- Outer covering of an office file: protects the core, hides its edges and gives the colour.
- Closed file: 75 wide, 285 deep, 320 mm high. Two side panels hinge on the spine and open flat, thousands of times.
- Core to cover: 2.2 mm thick, ending 1.3 mm inside the outer size. It folds in two 45° steps at each hinge.
- Openings, measured from the spine's outer face and from mid-height:
  - spine, on its centreline: ring barrel 27.1 mm across, 70.3 mm below mid-height
  - front: two barrels 37.6 x 8.1 mm, long side along the depth, at 31 mm, ± 40 mm
  - rear: 4 mm rivets at 25 mm, ± 51 mm and at 72 mm, ± 31 mm
- A clear pocket of soft PVC has to be joined to the spine.
- Dry office, daily handling.
- 500,000 a year.

The covering has to bend with the hinges and accept a PVC pocket. Soft PVC film does both, because it welds to its own kind. At 0.2 mm it adds little to the thickness.

It is cut flat with a steel-rule die, holes included, and glued to the core. Its edges are then turned 15 mm over the inside all round, across the hinges too, so no raw edge of the core shows. The outer corners are rounded to 3 mm.

The film lies outside the fold, so it must run about 2 mm longer than the core round each closed hinge. It is soft enough to stretch that far, and needs no notch there.

Each hole leaves 0.1 mm round its barrel or rivet: 27.3 mm for the ring, 37.8 x 8.3 mm for the slots and 4.2 mm for the rivets.

The part in CadQuery (millimetres):

```python
"""Skin. The origin is on the spine's outer face, midway across it and 0.3 mm below the file's lower edge; mid-height is at z = 160.3."""

from math import radians, tan
import cadquery as cq

WIDTH, DEPTH, HEIGHT, CORNER_R = 75, 285, 320, 3
FILM = 0.2
BOARD, TURN_IN = 2, 15  # one lined grey board; the skin is turned over its edges all round
FACET, CREASE_R = 5, 4.2  # each hinge is two creases of 45 degrees through skin, board and liner
COVER = BOARD + 2 * FILM  # skin, board and liner
HEM = (COVER + FILM) / 2  # half the thickness of a turned edge
STRIP = 0.3
HOLE_PLAY = 0.1
RING_BORE = 26.5
RING_Z = 90
SLOT_L = 37
SLOT_W = 7.5
SLOT_Y = 31
MID = STRIP + HEIGHT / 2
PITCH = 80
SPAN = 40
ARCH_R = 20
LEG_BACK = 2
AXLE_Y = SLOT_Y - ARCH_R + LEG_BACK
RIVET_HOLE = 4.2
RIVETS = [(x, side * y) for x, y in ((12, 51), (59, 31)) for side in (1, -1)]
REAR = cq.Plane((-WIDTH / 2, 0, MID), xDir=(0, 1, 0), normal=(1, 0, 0))
FRONT = cq.Plane((WIDTH / 2, 0, MID), xDir=(0, 1, 0), normal=(-1, 0, 0))
SPINE = cq.Plane((0, 0, MID), xDir=(-1, 0, 0), normal=(0, 1, 0))
POSTS = [(SPAN, side * PITCH / 2) for side in (1, -1)]
SLOTS = [(SLOT_Y, y) for _, y in POSTS]
RIVET_HOLES = [(AXLE_Y + x, y) for x, y in RIVETS]
RING_AT = (0, RING_Z - MID)


def mirrored(half):
    """Corners on the +x side, followed by their images on the -x side."""
    return half + [(-x, *rest) for x, *rest in half[::-1]]


def block(depth, margin):
    """All that lies so deep under the cover's outer face, ending a margin inside the cover's edges."""
    x, facet = WIDTH / 2 - depth, FACET - depth * (1 - tan(radians(22.5)))
    return (
        cq.Workplane("XY", origin=(0, 0, STRIP + margin))
        .polyline(mirrored([(x, DEPTH - margin), (x, depth + facet), (x - facet, depth)]))
        .close()
        .extrude(HEIGHT - 2 * margin)
        .edges("|Z and (not >Y)")
        .fillet(CREASE_R - depth)
    )


def layer(depth, thickness, margin, edge_radius=0):
    """A layer so deep under the cover's outer face, creased at both hinges, that ends a margin inside the cover's edges."""
    sheet = block(depth, margin).cut(block(depth + thickness, margin - 1))
    if 0 <= margin < CORNER_R:
        sheet = sheet.edges("|X and >Y").fillet(CORNER_R - margin)
    if edge_radius:
        sheet = sheet.faces("<Z or >Z").edges("|Y").fillet(edge_radius)
    return sheet


# what is punched through each panel
grow = 2 * (STRIP + HOLE_PLAY)
rivet_holes = cq.Workplane(REAR).pushPoints(RIVET_HOLES).circle(RIVET_HOLE / 2).extrude(2 * COVER, both=True)
slots = cq.Workplane(FRONT).pushPoints(SLOTS).slot2D(SLOT_L + grow, SLOT_W + grow).extrude(2 * COVER, both=True)
ring_hole = cq.Workplane(SPINE).pushPoints([RING_AT]).circle((RING_BORE + grow) / 2).extrude(2 * COVER, both=True)

skin = (
    layer(0, 2 * HEM, 0, HEM - FILM / 2)
    .cut(layer(FILM, COVER - FILM, FILM, HEM - 1.5 * FILM))
    .cut(layer(COVER - FILM, 3 * FILM, TURN_IN))
    .cut(rivet_holes)
    .cut(slots)
    .cut(ring_hole)
)

result = skin
```
